Behind each front lift motor of the drone, a clamp ends in a blunt step on the boom. Smooth the air off it.

Datum: the clamp's rear face, on the boom's axis. The boom is a carbon tube, 20 outside. The clamp is a 25 mm ring round it, with two ears on top that are 14 wide together and end 19 above the axis. Its screw lies 8 in front of the face and must stay within reach. Air comes from the clamp's side at 19 m/s. Behind the face the tube is bare for more than 300.

The air loads are below 1 N, but the part sits far from the aircraft's centre, so every gram counts. It sees rotor vibration and 60 °C in the sun. Quantity: 200 a year.

The step to be faired is 9 mm high above the tube, so a long, gentle hood does it. It starts 17 mm wide and 22 mm above the axis, just larger than the ears. Over 84 mm it falls to about 1 mm above the tube, an average slope of 7°. Starting at the clamp's rear face, it leaves the screw free.

A collar 25 mm across at the clamp and 10 mm long continues the clamp's ring and glues to the tube with a gap of 0.1 mm, except on top, where the hollow cuts about 80° out of it. The hood's underside follows the tube too, which lengthens the joint.

With a straight collar the part would fair only the ears: the collar itself would end in a square step, 2.5 mm high, round the sides and belly, which is about half of the clamp's blunt area. So the collar tapers over its 10 mm from 25 to 22 mm across, a slope of 8.5°, which leaves a step of 1 mm and a wall of 0.9 mm.

There is hardly any load, so the hood is hollow, with a wall of about 2 mm at the clamp end. PA12 stands the sun and the vibration. Sintering makes the tapering hollow without a core or a mould.

The model, in CadQuery:

```python
"""Front fairing. The origin is where the motor's axis meets the boom's, 56 in front of the clamp's rear face; y points forward, z up."""

import cadquery as cq

BOND = 0.1  # glue line
BOOM_D = 20
NECK_END = 56
FAIRING_ENDS = (140, 98)

end = FAIRING_ENDS[0]


def loft(sections):
    """A smooth loft through upright ellipses, each given by its share of the length, width and half height."""
    wires = [
        cq.Workplane("XZ", origin=(0, -NECK_END - share * (end - NECK_END), 7))
        .ellipse(wide / 2, high)
        .val()
        for share, wide, high in sections
    ]
    return cq.Workplane(obj=cq.Solid.makeLoft(wires))


outside = loft(((0, 17, 15), (0.45, 14, 10.5), (1, 5, 4.2)))

# collar, tapering from the clamp's ring towards the tube
collar = cq.Solid.makeCone(
    BOOM_D / 2 + 2.5,
    BOOM_D / 2 + 1,
    10,
    pnt=cq.Vector(0, -NECK_END, 0),
    dir=cq.Vector(0, -1, 0),
)

inside = loft(((0, 13, 13), (0.55, 7, 6)))

bore = cq.Workplane("XZ").circle(BOOM_D / 2 + BOND).extrude(end + 1)

result = outside.union(cq.Workplane(obj=collar)).cut(inside).cut(bore)
```
